We need the outer body of a female mains connector, 500,000 a year. It plugs into an equipment inlet and is pulled out by hand with up to 50 N.

From the front face, x toward the cord:
- Inlet recess: at least 24 x 16 mm, 16 to 17 mm deep, with its two corners on the earth side bevelled by about 4.3 mm. The nose must be 22.5 to 23 by 15.3 to 15.8 mm and at least 18 mm long.
- Pins, 2 x 4 mm, at (y, z) = (±7, -2) and (0, 2).
- Inside sits a closed rigid housing, x = 1.5 to 26, 20.8 mm wide and 11.8 mm high, with a 2.6 x 4.8 mm window for each pin. It holds the live contacts.
- Three cores lead from it to a PVC-jacketed cord, 6.4 mm across, which starts at x = 33.5 on the axis.
- A 60 N pull on the cord must stay in the body. The cord is also bent sideways at the exit.
- Limits: 32 x 24 x 75 mm, V-0, no way to open it.

Soft V-0 PVC, Shore A 75, is moulded over the housing and cord. It fuses with the jacket from x = 33.5 to 60, and 60 N gives 60 / (π x 6.4 x 26.5) = 0.11 MPa.

The nose is 22.9 x 15.7 mm with 4.5 mm bevels. At the sides it is only a 1 mm skin on the rigid housing, so it keeps its size. At 18.5 mm long it reaches the floor of a 17 mm recess before the shoulder meets the inlet. Three slots of 3 x 5.4 mm, widened by 0.2 mm a side at the face, lead the pins to the windows.

For the hand, the body narrows from a 27.5 mm shoulder to a waist of about 17 mm, and a 20 mm wide bead behind it takes the pull of the fingers.

The flex relief tapers from 14 to 11 mm. Five slots, by turns left and right, leave 1.1 mm of PVC on the jacket. A 1.6 mm hole on the earth side is left by the mould pin that steadies the housing.

The model, in CadQuery:

```python
"""Connector body."""

from math import cos, radians, sin, tan
import cadquery as cq

DRAFT, EDGE, PLAY = 1, 0.5, 0.1
POLE_PITCH, EARTH_OFFSET = 14, 4
POLE_Z = EARTH_OFFSET / 2
PLUG_POLES = {"line": (POLE_PITCH / 2, -POLE_Z), "neutral": (-POLE_PITCH / 2, -POLE_Z), "earth": (0, POLE_Z)}
CONNECTOR_POLES = {pole: (-y, z) for pole, (y, z) in PLUG_POLES.items()}
CORD_D = 6.4
CORE_D = 2.2
LAY_R = 1.3
LAY_ANGLES = {"line": -30, "neutral": 210, "earth": 90}  # at the cord's other end, which this end mirrors
JACKET_X = 33.5  # the jacket ends in the solid part of the body, well ahead of the flex relief
EARTH_BOW = (0, 3, 1.8)  # the earth core is the longest in the body, so that a slipping cord strains it last
RELIEF_ROOT_D, RELIEF_TIP_D, RELIEF_EDGE, RELIEF_CROWN = 14, 11, 1.2, 0.2
SLOT_W, SLOT_FLOOR_D, SLOT_LAP = 1.3, 8.6, 1.2
SHROUD_W = 28.7
BEVEL_R = 1
NOSE_W, NOSE_H, NOSE_R, NOSE_BEVEL, NOSE_L = 22.9, 15.7, 3, 4.5, 18.5
MOUTH_W, MOUTH_H, MOUTH_LEAD = 3, 5.4, 0.2
SHOULDER_W, SHOULDER_H, SHOULDER_END, WAIST_R = 27.5, 16.5, 22, 3
WAIST_ROWS = ((SHOULDER_END, SHOULDER_W, SHOULDER_H), (25, 26, 16.2), (30, 21.5, 15.5), (36, 16.5, 14))  # x, width, height
BEAD_X, BEAD_L, BEAD_W, BEAD_H, BEAD_R = 37, 4.5, 20, 16, 2
LABEL_X, LABEL_L, LABEL_W, LABEL_FLOOR = 27, 8, 11.5, 7.1
STEADY_X, STEADY_D = 16.5, 1.6  # left by the mould pin that steadies the housing
CONNECTOR_L, CONNECTOR_SLOTS = 60, (42, 45.5, 49, 52.5, 56)
CHANNEL_W = 3.5
BOX_END = 18.5
CRIMP_D = 2.05  # across the crimp that joins each contact to its core, inside the housing
HOUSING_X, HOUSING_END, WALL, CLEAR = 1.5, 26, 1.5, 0.15
WINDOW_W = 2.6
WINDOW_H = 4.8
WINDOW_WALL = 1
WINDOW_END = 6.4
POCKET_W = CHANNEL_W + 2 * CLEAR
DEEP = WINDOW_H / 2 + POLE_Z
BED = CRIMP_D / 2 + PLAY
PLATE_T, PLATE_W, TUNNEL_R = BED + WALL, POLE_PITCH + POCKET_W + 2 * WALL, 1.2
RIM_T, RIM_LEAD = 0.8, 0.3  # the lower half's rims cover the joint, and prop its side walls on the upper half
HEAD_D, HEAD_H = 2.6, 0.7
PEGS = [(x, side * y) for x, y in ((3.2, 2.7), (23.5, 3.5)) for side in (-1, 1)]
HOUSING_GATE, GATE_W, GATE_DEPTH, GATE_STUB = (HOUSING_X, POLE_PITCH / 4, 0), 2, 0.8, 0.1


def polar(radius, angle):
    return radius * cos(radians(angle)), radius * sin(radians(angle))


def rod(d, start, end):
    return cq.Workplane("YZ", origin=(start, 0, 0)).circle(d / 2).extrude(end - start)


def outline(width, height, radius, bevel=0, draft=DRAFT):
    """A section across an end: its sides lean in from the parting, and the corners on the earth side may be bevelled."""
    w, h, lean = width / 2, height / 2, tan(radians(draft))
    top = [(w - lean * (h - bevel), h - bevel), (w - bevel, h)] if bevel else [(w - lean * h, h)]
    right = [(w - lean * h, -h), (w, 0), *top]
    return (
        cq.Sketch()
        .polygon([*right, *[(-y, z) for y, z in reversed(right)], right[0]])
        .vertices(">Y or >>Y[-2]" if bevel else ">Y")
        .fillet(BEVEL_R if bevel else radius)
        .reset()
        .vertices("<Y")
        .fillet(radius)
        .reset()
    )


def slab(start, end, draft=DRAFT, reach=SHROUD_W):
    """All between two faces across x that lean in from the parting."""
    lean = reach * tan(radians(draft))
    return (
        cq.Workplane("XZ")
        .polyline([(start, 0), (start + lean, -reach), (end - lean, -reach), (end, 0), (end - lean, reach), (start + lean, reach)])
        .close()
        .extrude(reach, both=True)
    )


def flex_relief(start, end, slots):
    """A cone whose slots lie by turns left and right."""
    half = (
        cq.Sketch()
        .polygon([(start, 0), (end, 0), (end - RELIEF_CROWN, RELIEF_TIP_D / 2), (start, RELIEF_ROOT_D / 2), (start, 0)])
        .vertices(">>X[-2]")
        .fillet(RELIEF_EDGE)
        .reset()
    )
    relief = cq.Workplane("XY").placeSketch(half).revolve(360, (0, 0, 0), (1, 0, 0))
    core = rod(SLOT_FLOOR_D, start, end)
    for k, x in enumerate(slots):
        side = cq.Workplane("XY").box(2 * end, 2 * SHROUD_W, 2 * SHROUD_W).translate((0, (-1) ** k * (SHROUD_W - SLOT_LAP), 0))
        relief = relief.cut(slab(x - SLOT_W / 2, x + SLOT_W / 2, -2 * DRAFT).intersect(side).cut(core))
    return relief


def connector_fan(pole):
    """The points that a core passes, heading along x, on its way to its place in the jacket."""
    start = cq.Vector(HOUSING_END, CONNECTOR_POLES[pole][0], 0)
    jacket = cq.Vector(JACKET_X, *polar(LAY_R, 180 - LAY_ANGLES[pole]))
    return [start, (start + jacket) * 0.5 + cq.Vector(*EARTH_BOW), jacket] if pole == "earth" else [start, jacket]


def fanned_core(points):
    """An S of two arcs from each point to the next."""
    arcs = []
    for a, b in zip(points, points[1:]):
        middle = (a + b) * 0.5
        arc = cq.Edge.makeTangentArc(a, cq.Vector(1, 0, 0), middle)
        arcs += [arc, cq.Edge.makeTangentArc(middle, arc.tangentAt(1), b)]
    return cq.Workplane("YZ", origin=points[0].toTuple()).circle(CORE_D / 2).sweep(cq.Wire.assembleEdges(arcs))


def housing_outside(side):
    """A plate with a tunnel over each pin on its side of the joint: 1 above, -1 below. The upper plate lies between the lower one's rims."""
    length = HOUSING_END - HOUSING_X
    housing = (
        cq.Workplane("XY", origin=(HOUSING_X, 0, 0))
        .rect(length, PLATE_W - 2 * RIM_T if side > 0 else PLATE_W, centered=(False, True))
        .extrude(side * PLATE_T, taper=0 if side > 0 else DRAFT)
    )
    if side < 0:
        out, inside = PLATE_W / 2, PLATE_W / 2 - RIM_T
        rim = (
            cq.Workplane("YZ", origin=(HOUSING_X, 0, 0))
            .polyline([(inside, 0), (out, 0), (out, PLATE_T), (inside + RIM_LEAD, PLATE_T), (inside, PLATE_T - RIM_LEAD)])
            .close()
            .extrude(length)
        )
        housing = housing.union(rim).union(rim.mirror("XZ"))
    for y in [y for y, z in CONNECTOR_POLES.values() if z * side > 0]:
        tunnel = (
            cq.Workplane("XY", origin=(WINDOW_END - WALL, y, 0))
            .rect(BOX_END + CLEAR - WINDOW_END + 2 * WALL, POCKET_W + 2 * WALL, centered=(False, True))
            .extrude(side * (DEEP + WALL), taper=DRAFT)
            .faces(">Z" if side > 0 else "<Z")
            .edges("|X")
            .fillet(TUNNEL_R)
        )
        window = (
            cq.Workplane("XY", origin=(HOUSING_X, y, 0))
            .rect(WINDOW_END - HOUSING_X, WINDOW_W + 2 * WINDOW_WALL, centered=(False, True))
            .extrude(side * (DEEP + WINDOW_WALL), taper=DRAFT)
        )
        housing = housing.union(tunnel).union(window)
    return housing


def connector_insert():
    """All that the connector body is moulded over. The melt meets only the housing's outside: the cores fill its throats, and the mould shuts its windows."""
    # the heads that a hot tip forms on the pegs under the lower half
    heads = cq.Workplane("XY").pushPoints(PEGS).circle(HEAD_D / 2).extrude(-PLATE_T - HEAD_H)
    gate = cq.Workplane("XY").box(2 * GATE_STUB, GATE_W, 2 * GATE_DEPTH).translate(HOUSING_GATE)
    insert = housing_outside(1).union(housing_outside(-1)).union(heads).union(gate)
    # the jacket, and the room that the melt doesn't reach where the cores close up before it
    insert = insert.union(rod(CORD_D, JACKET_X, CONNECTOR_L)).union(rod(2 * LAY_R, JACKET_X - LAY_R, JACKET_X))
    for points in map(connector_fan, CONNECTOR_POLES):
        throat = rod(CORE_D, HOUSING_END - WALL, HOUSING_END).translate((0, points[0].y, 0))
        insert = insert.union(throat).union(fanned_core(points))
    return insert


def mouths():
    """The three slots that lead the pins to the windows."""
    poles = list(CONNECTOR_POLES.values())
    lead = (
        cq.Workplane("YZ")
        .pushPoints(poles)
        .rect(MOUTH_W + 2 * MOUTH_LEAD, MOUTH_H + 2 * MOUTH_LEAD)
        .extrude(MOUTH_LEAD, taper=45)
    )
    slots = cq.Workplane("YZ", origin=(MOUTH_LEAD, 0, 0)).pushPoints(poles).rect(MOUTH_W, MOUTH_H).extrude(HOUSING_X)
    return lead.union(slots)


def connector_outside():
    rows = [
        outline(width, height, WAIST_R, draft=1.5 * DRAFT)
        .wires()
        .val()
        .moved(cq.Location(cq.Plane.named("YZ", (x, 0, 0))))
        for x, width, height in WAIST_ROWS
    ]
    waist = cq.Workplane(obj=cq.Solid.makeLoft(rows))
    shoulder = (
        cq.Workplane("YZ", origin=(NOSE_L - PLAY, 0, 0))
        .placeSketch(outline(SHOULDER_W, SHOULDER_H, WAIST_R, draft=1.5 * DRAFT))
        .extrude(SHOULDER_END - NOSE_L + PLAY)
        .faces("<X")
        .edges()
        .fillet(EDGE)
    )
    nose = (
        cq.Workplane("YZ")
        .placeSketch(outline(NOSE_W, NOSE_H, NOSE_R, NOSE_BEVEL))
        .extrude(SHOULDER_END)
        .faces("<X")
        .edges()
        .fillet(EDGE)
    )
    bead = (
        cq.Workplane("XY", origin=(BEAD_X, 0, 0))
        .placeSketch(cq.Sketch().rect(BEAD_L, BEAD_W).vertices().fillet(BEAD_R).reset())
        .extrude(BEAD_H / 2, taper=DRAFT)
        .faces(">Z")
        .edges()
        .fillet(BEAD_R - EDGE)
    )
    bead = bead.union(bead.mirror("XY"))
    label = (
        cq.Workplane("XY", origin=(LABEL_X, 0, LABEL_FLOOR))
        .rect(LABEL_L, LABEL_W)
        .extrude(SHOULDER_H / 2)
        .edges("|Z")
        .fillet(EDGE)
    )
    steady = cq.Workplane("XY", origin=(STEADY_X, 0, DEEP)).circle(STEADY_D / 2).extrude(NOSE_H / 2)
    return (
        shoulder.union(waist)
        .intersect(slab(NOSE_L, CONNECTOR_L))
        .union(nose)
        .union(bead)
        .cut(label)
        .cut(label.mirror("XY"))  # the label field on the flat side
        .cut(steady)
        .union(flex_relief(BEAD_X, CONNECTOR_L, CONNECTOR_SLOTS))
    )


result = connector_outside().cut(mouths()).cut(connector_insert())
```
